A platform beam runs past a concrete pole at some distance, and a pair of these parts has to bridge the space between the pole's clamping band and the seat to which the beam is bolted. From the pole's axis, the band's outside is at a radius of 134 mm and the seat's back at 184 mm; the seat is 16 mm thick and 54 mm high, with M16 threads right through it 62 mm to each side of the middle, and the two parts lie level, 18 mm above and below its centre line. Together they take about 4.0 kN along the beam, at the seat's outer face (this beam's 150/350 share of 9.3 kN); they are welded in and stay outdoors, and 1,000 are needed a year.

Each rib is a flat plate on edge, with one side cut to the band's 134 mm radius and the other straight for the seat. Both sides then meet their neighbours closely enough to weld. A laser cuts that outline from 6 mm S235 without tooling; the ribs are tumbled, and galvanised after welding.

The pull runs along the beam, in the plane of the plate, where a plate is stiff. It acts 66 mm out from the crown of the band, so the pair sees 4,000 N x 66 mm = 264 N m. Two plates 80 mm wide and 6 mm thick have a section modulus of 12,800 mm³, which gives about 21 MPa.

The width of 80 mm also ends 14 mm short of the seat's M16 holes, so welds and bolt ends stay apart. Set above and below the centre line, the two ribs keep the seat from tilting as well.

The model, in FreeCAD:

```python
"""Seat rib. Two of them saddle the rear band and carry its seat; the origin is on the pole's axis."""

import FreeCAD as App
import Part
from FreeCAD import Vector

TANK_Z = 600
FOOT_H = 80
POLE_D = 262
POLE_TAPER = 75
BAND_W = 60
BAND_T = 6
BEAM_H = 80
BEAM_TOP = TANK_Z - FOOT_H
BEAM_Z = BEAM_TOP - BEAM_H / 2
SEAT_T = 16
RIB_W = 80
REAR_WEB = 200


def pole_r(z):
    return round((POLE_D - z / POLE_TAPER) / 2, 1)


PLATFORM_R = pole_r(BEAM_Z - BAND_W / 2)

rib = Part.makeBox(RIB_W, REAR_WEB - SEAT_T, BAND_T, Vector(-RIB_W / 2, 0, -BAND_T / 2))
band = Part.makeCylinder(PLATFORM_R + BAND_T, BAND_T, Vector(0, 0, -BAND_T / 2))

result = rib.cut(band)
Part.show(result)
```
